Cylinder housing for the small air piston that opens and shuts a glue valve.

Datum: its lower face, on the valve's axis.
- A gland enters from below: 24.94 across, 4 high, with an O-ring
- A cap closes it at 26: spigot 26.94 across, 4 deep, with an O-ring
- The piston is 24.9 across, lies from 9 to 16 when shut and rises 2; its O-ring sits 2.5 to 4.5 above its underside. It is put in from above
- Air at up to 0.6 MPa on both sides of the piston, through two M5 elbows, both on the left and turned up. Each is 9 mm wide at its hexagon and its mouth and 8 mm at its swivel, and its mouth ends 14 above its port's centre
- Four M3 ties on a 24 mm square run through the stack
- A mounting plate stands 23 behind the axis
- 400 a year

A square block with four long holes suits an extrusion: the 42 mm profile in aluminium 6063-T6 brings the 3.4 mm tie holes with it. Only the ends, the bore and the ports are machined. At 42 mm it leaves 2 mm to the mounting plate.

The bore is 25 mm where the piston's seal works and 27 mm over the top 9 mm. The upper port opens into this wider part, so the O-ring passes it freely on the way in. Chamfers of 0.5 mm lead it into the working bore.

The lower port is centred at 6.5, between gland and piston; the upper at 19.7, just below the cap's spigot. They are offset 9 mm sideways as well, so the lower elbow's mouth passes the upper elbow's swivel, with 0.5 mm to spare.

The thinnest wall, between the wide bore and a tie hole, is 1.8 mm, or 1.3 mm at the mouth's chamfer. At 0.6 MPa it sees about 5 MPa. Two narrow slots run down one side.

CAD program (OpenSCAD, mm):

```openscad
// Air body.

$fn = 96;

M3_CLEAR = 3.4;
M5_D = 5;
M5_CORE = 4.2;

AIR_MOUTH = 27;
AIR_STEP = 9;
AIR_SIDE = 42;
AIR_H = 26;
AIR_BORE = 25;
AIR_PORTS = [[-4.5, 6.5], [4.5, 19.7]];  // y, z
VALVE_TIES = 24;  // side of the square of ties

bore = AIR_BORE / 2;
mouth = AIR_MOUTH / 2;  // wider at the upper port, so that the piston's seal passes it freely
step = AIR_H - AIR_STEP;
eps = 0.01;

module section() {
    difference() {
        offset(r = 5) square(AIR_SIDE - 10, center = true);
        // slots for sensors, which this valve does not have
        for (x = [-6, 6])
            translate([x - 1.5, -AIR_SIDE / 2 - eps]) square([3, 3.5 + eps]);
        for (x = [-1, 1], y = [-1, 1])
            translate([x, y] * VALVE_TIES / 2) circle(d = M3_CLEAR);
    }
}

module cavity() {
    rotate_extrude()
        polygon([
            [0, -eps],
            [bore + 0.5, -eps],
            [bore + 0.5, 0],
            [bore, 0.5],
            [bore, step - 0.5],
            [bore + 0.5, step],
            [mouth, step],
            [mouth, AIR_H - 0.5],
            [mouth + 0.5, AIR_H],
            [mouth + 0.5, AIR_H + eps],
            [0, AIR_H + eps]
        ]);
}

// Hole into the -x face
module drill(d, depth) {
    translate([-AIR_SIDE / 2 - eps, 0, 0])
        rotate([0, 90, 0])
            cylinder(d = d, h = depth + eps);
}

difference() {
    linear_extrude(AIR_H) section();
    cavity();
    for (p = AIR_PORTS)
        translate([0, p[0], p[1]]) {
            drill(M5_D, 5);
            drill(M5_CORE, 13);
        }
}
```
